- Carries one end of a 50 mm excavator coupling pin in the cheek of a grapple's head.
- Datum: the pin's axis and the head's mid-plane.
- Cheek: 15 mm thick, inner face 135 mm from the mid-plane, with a rounded end of 60 mm radius about the pin.
- Inside: a loose spacer, 80 mm across, ends 110 mm from the mid-plane and bears on this part.
- Outside: at one end of each pin a locking collar with two dogs, 66 mm across, 14 wide and 8 long; at the other a washer, 72 mm across. Both lie about 155 mm from the mid-plane.
- The pin must not turn in the head.
- Load: 90 kN radially, when the grapple is pressed from the side and one pin takes the whole moment.
- Opposite bores must line up after welding.
- Outdoors, shocks; 1,200 a year, one pattern for all places.

From the spacer at 110 mm to the collar at 155 mm, the boss is 45 mm long, three times the cheek's thickness. Leaving out the slotted end and a chamfer, 36 mm of bore carries the pin: 90,000 / (50 x 36) = 50 MPa.

It is turned from S355 and welded in. The inner part is 100 mm across and butts on the cheek's inner face, which sets its depth. A 90 mm spigot passes through the cheek and stands 5 mm proud, which gives an outer corner for the weld.

Across the outer end runs a slot, 70 x 14.4 mm and 8 deep. The collar's dogs lie in it with 0.4 mm of play and stop the pin from turning, so the bore doesn't wear. At the washer's end the slot does nothing, but the 72 mm washer covers it, and one piece serves all four places.

The 50 mm bore is drilled and honed after welding, in line with the boss opposite.

CAD program (CadQuery, mm):

```python
"""Mount boss. z runs outward along the pin's axis; z = 0 is the cheek's inner face, 135 mm from the head's mid-plane."""

import cadquery as cq

CHEEK_T = 15
CHEEK_IN = 135
CHEEK_OUT = CHEEK_IN + CHEEK_T
MOUNT_PIN_D = 50
MOUNT_GAP, MOUNT_SPACER = 180, (80, 20)  # the gap for a CAT 307/308 stick and link, between two spacers on each pin
MOUNT_BOSS_D = 100
MOUNT_SPIGOT = 90
MOUNT_PROUD = 5
DOGS, DOG_SLOT = (66, 14, 8), (70, 14.4, 3)  # on the collar: across, wide, long; in the boss: long, wide, corner
MOUNT_IN, MOUNT_OUT = MOUNT_GAP / 2 + MOUNT_SPACER[1], CHEEK_OUT + MOUNT_PROUD

low, high = MOUNT_IN - CHEEK_IN, MOUNT_OUT - CHEEK_IN
long, wide, corner = DOG_SLOT

part = (
    cq.Workplane("XY")
    .circle(MOUNT_BOSS_D / 2)
    .extrude(low)
    .faces(">Z")
    .workplane()
    .circle(MOUNT_SPIGOT / 2)
    .extrude(high)
    .faces(">Z")
    .workplane()
    .hole(MOUNT_PIN_D)
)
part = part.faces("<Z").edges(cq.selectors.RadiusNthSelector(1)).chamfer(2)
part = part.faces("<Z").edges(cq.selectors.RadiusNthSelector(0)).chamfer(1)
part = part.faces(">Z").edges().chamfer(1)

# the collar's dogs lie in this slot and keep the pin from turning
slot = (
    cq.Workplane("XY")
    .workplane(offset=high)
    .rect(wide, long)
    .extrude(-DOGS[2])
    .edges("|Z")
    .fillet(corner)
)

result = part.cut(slot)
```
